When a drone is packed, its upper landing leg folds forward along the top of the body. Something has to hold it off the painted skin. Millimetres: x forward from a plane 2 ahead of the motors' mounting faces, y left, z up from the plane where the shells part.

- The leg is 6 thick and lies on the centreline. Its underside must stop at x -74, z 66.
- It pivots at x -458, where 0.27 N m of friction holds it down: about 0.7 N here, plus knocks in the case.
- The skin's ridge is at z 53 at x -63 and z 56 at x -121, and falls away to both sides.
- M2.5 threads lie under the skin at (-96, ±5.5) and (-68, 0). They start 1.3 below it and are 4 long.
- It stays on in flight, so keep it low and narrow.
- 200 a year, outdoors.

Friction presses with under a newton; knocks bring more. But even 50 N down on the crest with 15 N sideways, 9 above the base, stresses the upright below its tip to less than 4 MPa, and PA12 bears over 40. So shape matters more than strength. I use sintered PA12: the underside must fit a curved ridge, and printing copies that directly.

A narrow upright, 5.8 wide, carries the leg on a crest at x -74, z 66. It slopes down toward the rear, which braces the crest along the leg's direction and keeps the piece low behind it.

The three threads set the footprint. A thin base joins a round ear at each, two behind the crest and one ahead, so a central push on the crest falls inside their triangle. The screw seats are level and 2.9 above the skin, so an M2.5 x 8 button-head screw enters its thread by 8 - 2.9 - 1.3 = 3.8. The heads stay well below the leg.

CAD program (FreeCAD, mm):

```python
"""Leg rest. A ramp on three ears, on which the folded upper leg lies."""

import math
import FreeCAD as App
import Part
from FreeCAD import Vector

TAIL_X = -603  # the ground when it stands: tail, wingtips and feet end here
EDGE = 0.7  # half the thickness of every trailing edge
DRAFT = math.tan(math.radians(3))
ROOT_Y = 108
BROW_X = -4
SHOULDER_X = -63
HINGE_ROOT_X = -294
BODY_ROWS = {  # trailing edge, heights above the parting
    0: (TAIL_X, (53, 56, 52, 41, 30, 10)),
    27: (-570, (50.5, 53.5, 49, 38, 26.5, 9)),
    54: (-537.5, (44, 48, 44, 34, 23, 8)),
    81: (-505, (35.5, 40.5, 38, 29, 19.5, 6.5)),
    ROOT_Y: (-472, (31, 37, 35, 26, 16, 5.5)),
}
BROW = {0: 44, 27: 40.5, 54: 37, 81: 33.5, ROOT_Y: 30}  # heights at BROW_X
REST_SCREWS, REST_TOP = [(-96, -5.5), (-96, 5.5), (-68, 0)], (-74, 66)


def rod(d, z0, z1, at):
    return Part.makeCylinder(d / 2, z1 - z0, at + Vector(0, 0, z0))


def outline(points):
    """A flat face through the corners."""
    return Part.Face(Part.makePolygon(points + points[:1]))


def station(y):
    """Gives the points of a half section at span y; a station that ends a moulding leans by its draft."""
    lean = -1 if y == ROOT_Y else 0
    return lambda x, h: Vector(x, y + lean * DRAFT * h, h)


def run(at, x0, x1, heights, slope0, slope1):
    """A smooth run from x0 aft to x1 through evenly spaced heights."""
    n = len(heights) - 1
    step = (x0 - x1) / n
    # rise per step at each height, for a cubic spline of continuous curvature
    rises = [slope0 * step] + [0.0] * (n - 1) + [slope1 * step]
    for _ in range(40):
        for k in range(1, n):
            rises[k] = (3 * (heights[k + 1] - heights[k - 1]) - rises[k - 1] - rises[k + 1]) / 4
    poles = [at(x0, heights[0]), at(x0 - step / 3, heights[0] + rises[0] / 3)]
    for k in range(1, n):
        h = 2 * (heights[k] + rises[k] / 3) - (heights[k + 1] - rises[k + 1] / 3)
        poles.append(at(x0 - k * step, h))
    poles += [at(x1 + step / 3, heights[n] - rises[n] / 3), at(x1, heights[n])]
    curve = Part.BSplineCurve()
    curve.buildFromPolesMultsKnots(poles, [4] + [1] * (n - 1) + [4], [float(k) for k in range(n + 1)], False, 3)
    return curve.toShape()


def body_half():
    """The left half of the centre body above the parting; it runs on past the nose's seam."""
    sections, past = [], 12
    for y, (trailing, heights) in BODY_ROWS.items():
        at = station(y)
        h = [*heights, EDGE]
        step, last = (SHOULDER_X - HINGE_ROOT_X) / 4, (HINGE_ROOT_X - trailing) / 2
        rise = 1.7 * (h[1] - h[0]) / step
        fall = ((h[4] - h[3]) / step * last + (h[5] - h[4]) / last * step) / (step + last)
        middle = run(at, SHOULDER_X, HINGE_ROOT_X, h[:5], rise, fall)
        rear = run(at, HINGE_ROOT_X, trailing, h[4:], fall, 0.8 * (h[6] - h[5]) / last)

        shoulder, end = at(SHOULDER_X, h[0]), at(trailing, EDGE)
        brow = shoulder + (at(BROW_X, BROW[y]) - shoulder) * (1 + past / (BROW_X - SHOULDER_X))
        start = at(brow.x + DRAFT * brow.z, 0)
        foot = at(end.x - DRAFT * end.z, 0)
        sections.append(Part.Wire([
            Part.makeLine(start, brow),
            Part.makeLine(brow, shoulder),
            middle,
            rear,
            Part.makeLine(end, foot),
            Part.makeLine(foot, start),
        ]))
    return Part.makeLoft(sections, True, False, False, 8)


def skin_z(body, x, y):
    """Height of the skin."""
    y = max(abs(y), 0.01)
    plumb = Part.makeLine(Vector(x, y, 1), Vector(x, y, 100))
    return max(v.Z for v in plumb.common(body).Vertexes)


left = body_half()
centre = left.fuse(left.mirror(Vector(0, 0, 0), Vector(0, 1, 0)))

REST_SEATS = [Vector(px, py, round(skin_z(left, px, py), 1) + 2.9) for px, py in REST_SCREWS]

x, z = REST_TOP
ramp = outline([Vector(px, -2.9, pz) for px, pz in
                [(-97, 50), (x + 2, 50), (x + 2, z - 1.5), (x, z), (-92, 58.5), (-97, 57)]])
part = ramp.extrude(Vector(0, 5.8, 0))
web = outline([Vector(px, py, 50) for px, py in
               [(-96, -6), (x + 5, -4.4), (x + 7, 0), (x + 5, 4.4), (-96, 6)]])
part = part.fuse(web.extrude(Vector(0, 0, 7)))
part = part.multiFuse([rod(7.2, -5, 0, place) for place in REST_SEATS]).removeSplitter()
for place in REST_SEATS:
    part = part.cut(rod(5, 0, 12, place)).cut(rod(2.8, -9, 0, place))
part = part.cut(centre)

result = part.removeSplitter()
Part.show(result)
```
